The robot hears the public through a microphone under its plastic collar. We need a rim for the collar's opening that turns rain aside and supports a thin acoustic cloth.

The opening is a round-ended slot, 70 x 22 mm, its long side across the robot. Its centre lies 132 mm ahead of the neck's axis, on a cone that falls outward at 6.2 degrees. The collar's wall is 3.25 mm thick. The cloth is 70 x 22 mm, 0.3 mm thick and self-adhesive. It can't hold its shape over an open slot, and children will poke it.

The rim sits in plain view in sun and rain, on a painted collar. Twelve a year.

The seat is the awkward part: the collar is a cone, so under an 80 mm long rim the surface drops by about 0.6 mm toward the ends. Printing gives that shape for nothing, and twelve pieces justify no mould. ASA stands the sun and takes paint.

The rim is 80 x 32 mm and stands 3 mm proud, so water running down the cone goes round it. Its underside follows the cone with a 0.1 mm gap for glue. A 68 x 20 mm spigot drops 3 mm into the opening, which places the rim and stays within the collar's wall.

Nine slots of 14 x 4 mm, 6 mm apart, let the sound in. The 2 mm bars between them back up the cloth, and 4 mm of land above and below the slots holds its adhesive.

The upper edge has a 1.5 mm chamfer. The flat top lies on the print bed, so no supports are needed.

CAD program (CadQuery, mm):

```python
"""Slot rim. Stands proud round the microphone's slot, and turns the rain aside; its bars carry the membrane."""

import math
import cadquery as cq

GLUE_GAP = 0.1  # between a printed piece and the shell that it is glued to
COLLAR_R, COLLAR_RIM, NECK_R, NECK_FOOT, DRAFT = 180, 11, 96, 20, 5
SLOT = (70, 22)
SLOT_Y = -132
SLOT_RIM = (80, 32)
SLOT_RIM_T = 3
GRILLE_SLOT = 4
GRILLE_PITCH = 6


def sin(angle):
    return math.sin(math.radians(angle))


def cos(angle):
    return math.cos(math.radians(angle))


CONE_RUN = COLLAR_R - COLLAR_RIM * sin(DRAFT) / cos(DRAFT) - NECK_R
CONE_FALL = (NECK_FOOT - COLLAR_RIM) / CONE_RUN
ON_SLOT = cq.Location(
    (0, SLOT_Y, NECK_FOOT + (SLOT_Y + NECK_R) * CONE_FALL),
    (math.degrees(math.atan(CONE_FALL)), 0, 0),
)  # square to the collar's cone

# the collar's shallow cone, on which the rim sits
collar_cone = (
    cq.Workplane("XZ")
    .polyline([
        (0, 0),
        (NECK_R + CONE_RUN, 0),
        (NECK_R + CONE_RUN, COLLAR_RIM),
        (0, NECK_FOOT + NECK_R * CONE_FALL),
    ])
    .close()
    .revolve(360, (0, 0), (0, 1))
)
collar_cone = cq.Workplane(obj=collar_cone.val().moved(cq.Location((0, 0, GLUE_GAP)) * ON_SLOT.inverse))

spigot = cq.Workplane("XY").slot2D(SLOT[0] - 2, SLOT[1] - 2).extrude(SLOT_RIM_T, both=True)

grille = (
    cq.Workplane("XY")
    .rarray(GRILLE_PITCH, 1, 9, 1)
    .slot2D(SLOT[1] - 8, GRILLE_SLOT, 90)
    .extrude(SLOT_RIM_T, both=True)
)

rim = (
    cq.Workplane("XY")
    .slot2D(*SLOT_RIM)
    .extrude(SLOT_RIM_T, both=True)
    .faces(">Z")
    .edges()
    .chamfer(SLOT_RIM_T / 2)
    .cut(collar_cone)
    .union(spigot)
    .cut(grille)
)

result = rim
```
